Crews drag our inflatable survey boat up gravel and concrete banks, and the floats need protection where they touch. Design the piece that takes this wear, 80 a year.

The float's straight body is a coated-fabric cylinder of 115 mm outer radius, 756 mm long. Beyond it both ends curve upward. Take angles from the lowest line: a welded lap in the skin begins 30° up on the outboard side and must stay uncovered for inspection.

The boat weighs about 8 kg and rests on two floats. It may land heeled by 15°. The float is rolled up for transport, so the protection has to roll with it. It must not add more than 3 mm to the draught.

Rolling up rules out a hard runner, so the strip is the same kind of PVC-coated fabric as the float, 2 mm thick. It is knife-cut as a plain rectangle and glued on.

It covers 36° of the cylinder, about 72 mm round the skin. That is 18° to each side of the lowest line, so a landing at 15° of heel still falls on the strip. Its edge stops 12°, or 24 mm, short of the welded lap.

The strip runs the whole straight body, where it bends in one direction only, and on under both curved ends, 220 mm forward at the bow and 170 mm aft at the stern. That makes 1146 mm as fitted, and about 1156 mm as cut. The ends are warmed and drawn to the curve as they are glued. Their edges stretch by less than 1 mm, so the strip needs no darts.

A strip of 750 mm, on the straight body alone, would leave the curved ends bare, and these touch too when the boat is dragged. At the bow the skin is only 9.5 mm above the strip's underside 65 mm past its end, so a bank steeper than about 8° would meet bare fabric first. At the stern it is 6.5 mm in 55 mm, so bare fabric would drag once the bow is lifted by about 7°. Where the longer strip ends, the skin rises at 19° at the bow and 21° at the stern, so it covers slopes up to about 19°. Being one piece, it has no gap or edge under the straight body's ends for gravel to catch.

The strip lowers the keel by 2 mm, within the 3 mm allowed. Where the curved ends begin, the skin steps in by one layer of fabric, 1.5 mm. The strip follows it over 6 mm, with adhesive filling the corner, and so adds no draught there.

CAD program (CadQuery, mm):

```python
"""Keel strip, as glued on. Drawn upside down: +z points from the float's axis to its lowest line, and -y to the bow."""

import cadquery as cq

HULL_R = 115
AXIS_Z = 117
STRIP_W, STRIP_T = 71, AXIS_Z - HULL_R  # 71 seen from below is 72 round the skin, or 36 degrees of the body
# The skin under the strip: y, radius, rise of the centre above the body's axis. It steps in by one layer of fabric past the body
BOW_ROWS = [(-598, 90.9, 22.7), (-570, 95.5, 18), (-545, 99.2, 14.2), (-520, 102.5, 11), (-493, 105.7, 7.9),
            (-467, 108.3, 5.1), (-440, 110.5, 3), (-420, 111.9, 1.7), (-400, 113, 0.5), (-384, 113.5, 0)]
BODY_ROWS = [(-378, HULL_R, 0), (378, HULL_R, 0)]
STERN_ROWS = [(384, 113.4, 0), (404, 112.6, 0), (430, 110.5, 0), (450, 107.9, 0), (470, 104, 0),
              (490, 99.5, 0), (510, 94.2, 0), (530, 87.8, 0), (548, 81.3, 0)]


def hull(thickness):
    """The float's round body, grown by a thickness."""
    sections = [
        cq.Workplane("XZ", origin=(0, y, -rise)).circle(radius + thickness).val()
        for y, radius, rise in BOW_ROWS + BODY_ROWS + STERN_ROWS
    ]
    return cq.Workplane(obj=cq.Solid.makeLoft(sections, True))


def keel_strip():
    """One strip of fabric from bow to stern, drawn to the skin."""
    band = cq.Workplane("XY").box(STRIP_W, 12 * HULL_R, 2 * HULL_R, centered=(True, True, False))
    return hull(STRIP_T).cut(hull(0)).intersect(band)


result = keel_strip()
```
